A 1 kW servo motor drives the tool axis of a robot through a first pair of spur gears, and this is the gear on the motor's shaft. From the motor's flange, the shaft is 16 mm in diameter and 30 mm long, with a 5 mm key that stands 2 mm proud and an M5 thread in its end; the mating wheel has 72 teeth of module 1.5 at a centre distance of 90 mm, and its 12 mm face lies from 22 to 34 mm. The motor gives up to 8 N·m and 4,700 rpm, reversing all the time in grease, and play must be small; the shop can't grind tooth flanks, and it needs 1,000 of these a year.

The centre distance fixes the tooth count: 2 × 90/1.5 − 72 = 48. The load is light, 8 N·m at a 36 mm pitch radius or 222 N, but the teeth run at about 18 m/s, so accuracy matters more than strength.

Quenching would distort flanks that nobody here can grind afterwards. I turn the gear in tempered 42CrMo4, grind its bore and hob the teeth last, true to that bore. It is nitrided outside, at a heat that hardly moves them. Each tooth is thinned by 0.06 mm for running play.

The teeth are 14 mm wide and overlap the wheel by 1 mm at each side, so small errors in position don't shorten the contact. A hub of 32 mm reaches back over the shaft. The keyway runs out into a groove, and an M5 screw through the front wall draws the gear onto the shaft's end.

CAD program (CadQuery, mm):

```python
"""T pinion."""

import math
import cadquery as cq

LEAD_IN = 0.5

# teeth
module, count, angle = 1.5, 48, 20
backlash = 0.06  # each tooth is thinned by this
pitch = module * count / 2
tip = module * (count / 2 + 1)
root = module * (count / 2 - 1.25)

# motor shaft
d, length = 16, 30  # diameter, length from the flange
key_width, key_height = 5, 2  # width, height above the shaft
screw_clearance = 5.5

# z counts from the motor's flange
start, shoulder, end = 6, 21, 35
hub = 32
reach = d / 2 + key_height + 0.3
key_end = length - 3
relief = reach + 1  # radius of the groove that the keyway runs out into


def polar(radius, angle):
    return radius * math.cos(math.radians(angle)), radius * math.sin(math.radians(angle))


def half_tooth(radius):
    """Half the angle, in degrees, that an involute tooth takes at a radius."""
    pressure = math.radians(angle)
    there = math.acos(pitch * math.cos(pressure) / radius)
    return math.degrees(math.pi / 2 / count - backlash / 2 / pitch + math.tan(pressure) - pressure - math.tan(there) + there)


gear = (
    cq.Workplane("XZ")
    .polyline([
        (d / 2 + LEAD_IN, start),
        (hub / 2 - LEAD_IN, start),
        (hub / 2, start + LEAD_IN),
        (hub / 2, shoulder),
        (tip - LEAD_IN, shoulder),
        (tip, shoulder + LEAD_IN),
        (tip, end - LEAD_IN),
        (tip - LEAD_IN, end),
        (screw_clearance / 2, end),
        (screw_clearance / 2, length),
        (relief, length),
        (relief, key_end),
        (d / 2, key_end),
        (d / 2, start + LEAD_IN),
    ])
    .close()
    .revolve(360, (0, 0, 0), (0, 1, 0))
)

keyway = (
    cq.Workplane("XY", origin=(0, 0, start))
    .box(reach, key_width, key_end - start, centered=(False, True, False))
)
gear = gear.cut(keyway)

# A tooth lies on +x, and runs on a little past the tip.
radii = (root, (root + tip) / 2, tip + 0.1)
gaps = cq.Workplane("XY", origin=(0, 0, shoulder)).circle(tip + 0.4)
for k in range(count):
    middle = 360 / count * k
    rising = [polar(r, middle - half_tooth(r)) for r in radii]
    falling = [polar(r, middle + half_tooth(r)) for r in radii]
    gaps = gaps.lineTo(*rising[0]) if k else gaps.moveTo(*rising[0])
    gaps = (
        gaps.threePointArc(rising[1], rising[2])
        .lineTo(*falling[2])
        .threePointArc(falling[1], falling[0])
    )
gaps = gaps.close().extrude(end - shoulder)

result = gear.cut(gaps)
```
